An encoder reads a small magnet at the end of a steel motor shaft. Steel close behind the magnet would short its field, so something has to hold it at a distance. Taking the shaft's end face as zero: the shaft is 10 mm across there, with a 6.05 mm bore. The magnet is 6 mm across and 2.5 mm thick, magnetised across its diameter, and its outer face belongs at 7 mm. The encoder's body starts at 8.5 mm, in a 16 mm hole round the axis. Up to 5,400 rpm, negligible load. Four a year.

The material must not be magnetic, and it should turn easily, so I take 7075-T6 bar. The body is 10 mm across, like the shaft, and 7 mm long. A pocket of 6.05 x 2.5 mm in its end takes the magnet flush. That leaves 4.5 mm of aluminium between magnet and steel, and 1.5 mm of air to the encoder.

A 6 mm spigot, 2.2 mm long, centres it in the shaft's bore. Both joints have 0.05 mm on the diameter for adhesive, which is enough for a part that carries no torque to speak of. The piece is turned and parted from bar, then held by its body to turn the spigot.

CAD program (FreeCAD, mm):

```python
"""Magnet carrier. Keeps the encoder's magnet, poled across its diameter, clear of the steel shaft, which would short its field. The shaft's end face lies at z = 43, and the encoder is toward +z"""

import FreeCAD as App
import Part
from FreeCAD import Vector

SHAFT_TIP = 43
TIP_D = 10
MAGNET, MAGNET_TOP, MAGNET_SEAT = (6, 2.5), 50, 6.05


def half_section(*steps):
    """The section of a round piece from its corners (diameter, z) or (diameter, z, chamfer)."""
    points, ring = [], [Vector(s[0] / 2, 0, s[1]) for s in steps]
    for k, step in enumerate(steps):
        here = ring[k]
        if len(step) > 2:
            for other in (ring[k - 1], ring[(k + 1) % len(ring)]):
                points.append(here + (other - here).normalize() * step[2])
        else:
            points.append(here)
    return Part.Face(Part.makePolygon(points + [points[0]]))


tail, floor = SHAFT_TIP - MAGNET[1] + 0.3, MAGNET_TOP - MAGNET[1]
section = half_section(
    (0, tail),
    (MAGNET[0], tail, 0.3),
    (MAGNET[0], SHAFT_TIP),
    (TIP_D, SHAFT_TIP),
    (TIP_D, MAGNET_TOP, 0.3),
    (MAGNET_SEAT, MAGNET_TOP),
    (MAGNET_SEAT, floor),
    (0, floor),
)

result = section.revolve(Vector(0, 0, 0), Vector(0, 0, 1), 360)
Part.show(result)
```
